A laser scanner, 70 mm across and 40 mm high, sits tilted 45 degrees on the end of a drone's boom, and should never be the first thing to meet the tunnel roof. Two upright plates, 20 mm apart, guard it from behind. In their plane, from a bolt on the boom's axis, the scanner's base is centred 29 mm outward and 55 mm up, on a 4 mm thick disc, and its beam sweeps a plane 28.5 mm above that base. The other M3 bolts are on the boom 66 mm inward and in the scanner's seat at 8 mm outward, 54 mm up. The roof may press with 60 N on a pair. A drone has two pairs, so 160 plates are made yearly.

The scanner's upper rim stands about 105 mm above the boom's axis. The fin rises behind it to 129 mm, so a flat roof meets the fin with over 20 mm to spare while the drone is level. A fin whose outer edge curves straight back to the tip does not guard a steeply pitched drone: beyond about 13 degrees, nose up or down, the scanner at the high end meets the roof first, and at 20 degrees it stands 11 mm proud of the fin. So the top edge runs out level from the tip, and ends 24 mm above the scanner's rim and 54 mm inward of it. At 15 degrees it leads by 24 x cos 15 - 54 x sin 15, or 9 mm, and at 20 degrees by 4 mm. Beyond about 23 degrees the scanner still meets the roof first, so the flight controller's designer is asked to hold the pitch within 15 degrees near a roof, which leaves 8 for gusts. The tilted beam passes some 60 mm over the tip, which is 66 mm inward, and 10 mm clear of the top edge's outer end, so the fin casts no shadow.

The outer edge follows the slope of the scanner's seat, 0.5 mm behind the disc, and then rises to the outer end of the top edge. Three bolts hold the foot to boom and seat. A fourth hole, 7 mm below the tip, takes a bolt that ties the pair together, so both share the 60 N. Two windows save mass where the plate is broad.

The load lies in the plate's own plane, so 2 mm phenolic laminate is used, drilled and routed flat. One shape serves both sides.

The model, in FreeCAD:

```python
"""Lidar fin."""

import FreeCAD as App
import Part
from FreeCAD import Vector

PLATE = 2
M3_PLATE = 3.2
AXIS_Z = 210  # the boom's axis, above the ground
LIDAR_X, LIDAR_Z, LIDAR_TILT = 497, 265, 45
LIDAR_DISC = (64, 4)
FIN_BOLTS = [(402, AXIS_Z), (468, AXIS_Z), (476, 264), (402, 332)]
FIN_WINDOWS = [[(439, 262), (452, 246), (457, 282), (431, 313), (438, 288)], [(416, 222), (455, 222), (453, 236), (436, 253), (430, 236)]]
FIN_BROW = 450  # the top edge runs out to this corner, to lead the scanner when the drone is pitched; 10 mm clear of the beam once rounded
Z = Vector(0, 0, 1)


def upright_edges(shape):
    """The edges through the thickness of a plate."""
    return [e for e in shape.Edges if e.BoundBox.ZLength > PLATE / 2]


def rounded(points, radius):
    """A polygon with round corners, as thick as the plate."""
    outline = Part.makePolygon([Vector(x, y, 0) for x, y in points + points[:1]])
    prism = Part.Face(outline).extrude(Z * PLATE)
    return prism.makeFillet(radius, upright_edges(prism))


LIDAR_PLACE = App.Placement(Vector(LIDAR_X, 0, LIDAR_Z), App.Rotation(Vector(0, 1, 0), LIDAR_TILT))
FIN_ORIGIN = Vector(*FIN_BOLTS[1], 0)


def behind_lidar(along, depth):
    """(x, z) of a point so far down the slope of the lidar's seat, and so far behind it."""
    point = LIDAR_PLACE.multVec(Vector(along, 0, -depth))
    return point.x, point.z


def make_lidar_fin():
    """The top edge is the highest part of the aircraft, and lies under the scan plane.

    The outline is drawn flat, with x outward from the drone's middle and y up from the ground,
    and is then moved so that the boom bolt nearest the scanner is the origin.
    """
    tip, back = FIN_BOLTS[3], LIDAR_DISC[1] + 0.5
    points = [(389, 218), (389, 202), (478, 202), (482, 232), behind_lidar(16, back), behind_lidar(-44, back),
              (FIN_BROW, tip[1] + 7), (tip[0], tip[1] + 7)]
    corners = [Vector(x, y, 0) for x, y in points]
    tip_end = Vector(tip[0] - 4.2, tip[1] - 5.6, 0)
    tip_arc = Part.Arc(corners[-1], Vector(tip[0] - 7, tip[1], 0), tip_end).toShape()
    rear_arc = Part.Arc(tip_end, Vector(428, 272, 0), corners[0]).toShape()
    profile = Part.Wire(Part.makePolygon(corners).Edges + [tip_arc, rear_arc])
    fin = Part.Face(profile).extrude(Z * PLATE)
    fin = fin.makeFillet(4, [e for e in upright_edges(fin)
                             if e.CenterOfMass.y < 260 or e.CenterOfMass.x > tip[0] + 1])  # all but the tip, which is round already
    for window in FIN_WINDOWS:
        fin = fin.cut(rounded(window, 2))
    for x, y in FIN_BOLTS:
        fin = fin.cut(Part.makeCylinder(M3_PLATE / 2, PLATE, Vector(x, y, 0)))
    return fin.translated(-FIN_ORIGIN)


result = make_lidar_fin()
Part.show(result)
```
